- The piece springs a network jack into a panel from behind and lets it out again by hand.
- Datum: y back from the jack's face, z from the middle of its nose.
- Panel wall: y = 8 to 9.6; upper edge of its hole at z = 11.2.
- Nose top: z = 8.
- Seat on the housing: deck at z = 8.6; a groove 12.1 wide and 0.75 high, under two hooks 10.9 apart; stops at y = 18.
- A ramped tab on the deck, 2.4 wide, y = 14.7 to 17.2, rises to z = 10.1.
- A hinge bar of 1.6 crosses below at y = 13.8, z = 8.9.
- Loads: about half of a 50 N rearward push on the jack; release at no more than 30 N.
- Goes in from the front, without tools. Indoors, -10 to +60 °C.
- One a jack, 1,000,000 a year.

To let go, the barb must dip 1.3 mm on a short arm. With arms 0.8 thick and 7.1 from root to barb, the root strains by 1.5 × 0.8 × 1.3 / 7.1² = 3.1%. Acetal takes that repeatedly, so the latch is moulded in it.

The barb rises to z = 12.5 behind a ramp, by which the panel's edge presses it down. Its back overhangs by 10°, so it keeps its hold as load bends the arms. The overhang is only 0.18 and strips from the mould. A pad 0.3 above the hole's edge keeps the latch lightly loaded, which takes up rattle.

The arms begin at y = 15, just behind the hinge bar, on a root 1.7 thick. Rails 0.65 high slide under the hooks, and a loop snaps over the tab to take the forward pull. A rib under the pad meets the nose after 1.65 mm, before the arms are overbent.

The part in OpenSCAD (millimetres):

```openscad
// Latch.

$fn = 96;
eps = 0.01;

PLAY = 0.1;
EDGE_R = 0.5;
BREAK = 0.2;
LAND = 0.5;
NOSE_H = 16;
PANEL_Y = 8;
PANEL_T = 1.6;
PANEL_HOLE = 19.2;
CLIP_Y = PANEL_Y - PLAY;
SHOULDER_Y = PANEL_Y + PANEL_T + PLAY;
DECK_Z = 8.6;
TAB_W = 2.4;
TAB_Y = 14.7;
TAB_END = 17.2;
ARM_T = 0.8;
ARM_Z = PANEL_HOLE - NOSE_H / 2;
TIP_Y = 6;
TIP_W = 9.4;
ROOT_END = 16.7;
ROOT_W = 10.7;
ROOT_Y = 15;  // root and foot begin close behind the cover's bar, so that the arms stand stiffly
BARB_Z = 12.5;
NOTCH_GAP = 5.4;
NOTCH_Y = 10.3;
BARB_RAKE = 10;  // the barb's back overhangs, so that it stays on the panel's edge as the latch bends under load
PAD = 0.3;  // the panel's edge keeps the latch down by this
// a rib under the latch meets the nose before the arms are overbent
BUMPER_Y = 8;
BUMPER_Z = 9.65;
// foot with rails under the hooks
FOOT_W = 11.9;
FOOT_END = 18;
FOOT_Z = 10;
RAIL_Z = 9.25;
LOOP_W = 3.6;
LOOP_Y = 15.9;
LOOP_END = 18.4;
LOOP_UNDER = 9.6;
LOOP_Z = 10.4;

under = ARM_Z - ARM_T;
window = TAB_W + 2 * PLAY;
throat = CLIP_Y - (BARB_Z - ARM_Z - PAD) * tan(BARB_RAKE);

function unit(v) = v / norm(v);

// The point p between its neighbours a and b, or an arc if p has a radius as its third value
function corner(a, p, b) =
    len(p) == 2 ? [p] :
    let (
        r = p[2],
        o = [p.x, p.y],
        u = unit([a.x, a.y] - o),
        v = unit([b.x, b.y] - o),
        half = acos(u * v) / 2,
        c = o + unit(u + v) * r / sin(half),
        first = o + u * r / tan(half) - c,
        start = atan2(first.y, first.x),
        turn = sign(cross(v, u)) * (180 - 2 * half),
        n = ceil($fn * abs(turn) / 360)
    )
    [for (k = [0:n]) c + r * [cos(start + turn * k / n), sin(start + turn * k / n)]];

// A polygon of [x, y] or, for rounded corners, [x, y, radius]
module rounded_polygon(points) {
    n = len(points);
    polygon([
        for (i = [0:n - 1])
            each corner(points[(i + n - 1) % n], points[i], points[(i + 1) % n])
    ]);
}

// A block centred on the jack's middle plane, with upright edges of radius r
module band(width, y0, y1, z0, z1, r = 0) {
    translate([0, 0, z0])
        linear_extrude(z1 - z0)
            translate([0, (y0 + y1) / 2])
                offset(r = r)
                    square([width - 2 * r, y1 - y0 - 2 * r], center = true);
}

// A profile in y and z, extruded across the jack's middle plane
module across(width) {
    rotate([90, 0, 90])
        linear_extrude(width, center = true)
            children();
}

// Ramped barb that springs up in front of the panel, and the pad that bears under the panel's edge
module barb() {
    across(TIP_W)
        rounded_polygon([
            [TIP_Y, under, BREAK], [SHOULDER_Y, under], [SHOULDER_Y, ARM_Z + PAD], [throat, ARM_Z + PAD],
            [CLIP_Y, BARB_Z], [CLIP_Y - LAND, BARB_Z], [TIP_Y, under + LAND, BREAK],
        ]);
}

module front() {
    translate([0, SHOULDER_Y + eps, 0])
        rotate([90, 0, 0])
            linear_extrude(SHOULDER_Y - TIP_Y + 2 * eps)
                rounded_polygon([
                    [-TIP_W / 2, under - eps], [TIP_W / 2, under - eps],
                    [TIP_W / 2, BARB_Z, EDGE_R], [-TIP_W / 2, BARB_Z, EDGE_R],
                ]);
}

module bumper() {
    band(NOTCH_GAP, BUMPER_Y, BUMPER_Y + ARM_T, BUMPER_Z, under + eps);
}

// Two arms that turn down at their root, tapered and parted by a round notch
module arms() {
    across(ROOT_W)
        rounded_polygon([
            [TIP_Y + LAND, under], [ROOT_Y, under, BREAK], [ROOT_Y, DECK_Z],
            [ROOT_END, DECK_Z], [ROOT_END, ARM_Z, EDGE_R], [TIP_Y + LAND, ARM_Z],
        ]);
}

module notch() {
    hull()
        for (y = [NOTCH_Y + NOTCH_GAP / 2, ROOT_END + NOTCH_GAP / 2])
            translate([0, y])
                circle(d = NOTCH_GAP);
}

// The root's lower end lies within the foot
module plan() {
    translate([0, 0, DECK_Z + eps])
        linear_extrude(BARB_Z - DECK_Z)
            difference() {
                rounded_polygon([
                    [-TIP_W / 2, TIP_Y, EDGE_R + PLAY], [TIP_W / 2, TIP_Y, EDGE_R + PLAY],
                    [ROOT_W / 2, ROOT_END], [-ROOT_W / 2, ROOT_END],
                ]);
                notch();
            }
}

// Foot with its rails, and the loop that snaps behind the housing's tab
module foot() {
    difference() {
        union() {
            band(ROOT_W, ROOT_Y, FOOT_END, DECK_Z, FOOT_Z);
            band(NOTCH_GAP - 2 * PLAY, TAB_Y, FOOT_END, DECK_Z, FOOT_Z);
            band(FOOT_W, ROOT_Y, FOOT_END, DECK_Z, RAIL_Z);
        }
        band(window, TAB_Y - eps, FOOT_END + eps, DECK_Z - eps, FOOT_Z + eps);
    }
}

module loop() {
    difference() {
        band(LOOP_W, LOOP_Y, LOOP_END, LOOP_UNDER, LOOP_Z);
        band(window, TAB_Y + 2 * PLAY, TAB_END + 2 * PLAY, LOOP_UNDER - eps, LOOP_Z + eps, r = BREAK);
    }
}

union() {
    intersection() {
        union() {
            intersection() {
                barb();
                front();
            }
            bumper();
            arms();
        }
        plan();
    }
    foot();
    loop();
}
```
